The upper deck of our transport cart stands on four pillars outside the chassis. I need the bracket that carries one pillar from the chassis side plate. Take the plate's outer face as datum; it is steel, 8 mm thick and upright.

The pillar's axis is 53 mm out. It is 16 mm across, stands on the bracket's top, and is held by an M6 screw from below. A person of 100 kg may step on the deck right above it, so allow 1 kN down. At the two rear places a rubber stop for the suspension also hangs under the bracket, on an M8 stud 22 mm out. It pushes up with about 0.2 kN when the cart hangs from a hoist. The pillars' places must match holes in the deck. 1,200 brackets a year, indoors.

The 1 kN acts 53 mm from the plate, so the root sees 53 N m. A lug of 10 mm S235, 44 wide at the root, takes that at 72 MPa. From there it tapers to a round end of 22 mm, which is 3 mm more than the pillar all round. At the stud's hole the lever is only 31 mm, and the stress stays just below the root's.

It is laser-cut and welded to the side plate. The 6.6 mm pillar hole and the M8 thread are made afterwards in a jig, since welding heat would move them and the deck's holes would no longer match. All four lugs have the M8 thread, though only the rear two use it; one piece is simpler to stock than two. The shape is symmetrical, so it fits either side of the cart.

The model, in CadQuery:

```python
"""Outrigger. Lug on the chassis side plate for a pillar and, at the rear, for the suspension's rubber stop.

The origin is on the M8 stud's axis, 22 mm out from the plate's outer face; x runs outward, and z up from the lug's underside.
RIB_X, PILLAR_X and ARM_X are measured from the cart's middle.
"""

import cadquery as cq

RIB_X = 222
RIB_T = 8
PILLAR_D = 16
PILLAR_X = 283
OUTRIGGER_T = 10
OUTRIGGER_W = 44
ARM_X = 252
CLEAR = {3: 3.4, 4: 4.5, 5: 5.5, 6: 6.6, 8: 9, 10: 11}
RIB_OUT = RIB_X + RIB_T

root, pillar, tip = RIB_OUT - ARM_X, PILLAR_X - ARM_X, PILLAR_D / 2 + 3
outrigger = (
    cq.Workplane("XY")
    .moveTo(root, -OUTRIGGER_W / 2)
    .lineTo(pillar, -tip)
    .threePointArc((pillar + tip, 0), (pillar, tip))
    .lineTo(root, OUTRIGGER_W / 2)
    .close()
    .moveTo(pillar, 0)
    .circle(CLEAR[6] / 2)
    .moveTo(0, 0)
    .circle(8 / 2)
    .extrude(OUTRIGGER_T)
)

result = outrigger
```
